- Earths a sliding drive tray on both walls of its bay, and screens the air opening in the tray's front.
- 36,000 a year.
- Datum: middle of the tray's underside, in the rear face of its plastic front; y forward, z up (mm).
- It is clamped between that face and a steel plate behind it by two 2.2 screws at x -25 and 35.8, z 13.6.
- Air opening: x -20.5 to 32.5, z 3.2 to 24. No hole may exceed 5 mm.
- Bay walls: bare zinc-coated steel at x ±53.25. The tray has up to 0.25 of side play each way.
- The tray's own side walls, outer faces at x ±51.9, begin at y -7.5.
- It must slide past a catch on the +x wall (z 12 to 23, standing out 1.9) and below light pipes on the -x side (z 13.2 and up).
- Dry air, 35 °C; the tray is drawn out and pushed in by hand.

One strip does both jobs: a flat perforated screen with a spring leaf at each end. Full-hard 301 stainless, 0.15 mm thick, stays springy and needs no plating. At 36,000 a year it comes from a progressive die, with the bends across the grain.

The leaves lie between z 3 and 9.5, under the catch and the light pipes. Each bows about 0.4 mm past the wall's face. Over 6 mm of length and 6.5 mm of width that gives about 2.25 N, and 2.25 × 5.5 / (6.5 × 0.15² / 6) = 510 MPa at the root. With the tray 0.25 mm off centre, the looser leaf still keeps 0.15 mm of bend, and the tighter one sees about 830 MPa, under the 965 MPa or so at which full-hard 301 yields.

The leaves are so short because they must be free to bend. A longer one of 0.2 mm strip, with its crest at y -7.5 and its tip at y -11, isn't: pressed in 0.65 mm at its crest, it swings its tip in by 0.65 + 3.5 × 1.5 × 0.65 / 7.5 = 1.1 mm, and the tray's own side wall leaves it only 52.6 - 51.9 = 0.7 mm. The tip lands on that wall 0.4 mm short, and the leaf, now borne at both ends, is some ten times as stiff and nears its yield. So the crests lie at about y -5.5 and the tips at y -6.8, ahead of the side walls. The short leaves need the thinner strip: at 0.2 mm the tighter one would see 830 × 0.2 / 0.15 = 1100 MPa.

The leaves' tips turn in to x 52.8, so they enter the bay without catching.

Forty holes of 4.8 mm square leave 0.55 mm webs and open 84% of the air opening.

CAD program (FreeCAD, mm):

```python
"""Earthing spring. A perforated screen whose two leaves earth the tray on the bay's walls.

The origin lies 18 in front of the brief's datum: the rear face of the tray's front is at y -18 here.
"""

import FreeCAD as App
import Part
from FreeCAD import Vector

T = 1  # galvanised sheet
BAY = 107.5
SHIELD_T = 0.15
BACK_Y = -18
TRAY_H = 27.2
TRAY_MID = TRAY_H / 2
PAN_Y = BACK_Y - SHIELD_T
AIR_WINDOW = (-20.5, 32.5, 3.2, 24)  # through front, screen and pan
BOSS_XS = (-25, 35.8)


def bent(start, end, *points, t, r):
    """Bent sheet along z, all bends to the left; its metal lies left of the line through the points."""
    near = [Vector(x, y, start) for x, y in points]
    ways = [(b - a).normalize() for a, b in zip(near, near[1:])]
    lefts = [Vector(-w.y, w.x, 0) for w in [ways[0], *ways, ways[-1]]]
    far = [p + (a + b) * (t / (1 + a.dot(b))) for p, a, b in zip(near, lefts, lefts[1:])]
    outline = Part.makePolygon(near + far[::-1] + near[:1])
    sheet = Part.Face(outline).extrude(Vector(0, 0, end - start))
    for corners, radius in ((far[1:-1], r), (near[1:-1], r + t)):
        middles = [Part.Vertex(p + Vector(0, 0, (end - start) / 2)) for p in corners]
        edges = [e for e in sheet.Edges if any(e.distToShape(m)[0] < 1e-4 for m in middles)]
        sheet = sheet.makeFillet(radius, edges)
    return sheet


# The leaves end ahead of the tray's side walls, which begin at BACK_Y - 7.5; rounded, the crest stands 0.4 past the bay's wall
leaf = [(51, BACK_Y), (BAY / 2 - T / 2 + 0.53, BACK_Y - 5.5), (52.8, BACK_Y - 6.8)]
leaves = bent(3, 9.5, *leaf[::-1], *[(-x, y) for x, y in leaf], t=SHIELD_T, r=4 * SHIELD_T)

screen = Part.makeBox(96, SHIELD_T, TRAY_H - 3, Vector(-96 / 2, PAN_Y, 3 / 2))

vents = [
    Part.makeBox(
        4.8,
        SHIELD_T,
        4.8,
        Vector(
            sum(AIR_WINDOW[:2]) / 2 + (i - 4.5) * 5.35 - 4.8 / 2,
            PAN_Y,
            TRAY_MID + (j - 1.5) * 5.35 - 4.8 / 2,
        ),
    )
    for i in range(10)
    for j in range(4)
]
boss_holes = [
    Part.makeCylinder(2.5 / 2, SHIELD_T, Vector(x, BACK_Y, TRAY_MID), Vector(0, -1, 0))
    for x in BOSS_XS
]

result = leaves.fuse(screen).removeSplitter().cut(vents + boss_holes)
Part.show(result)
```
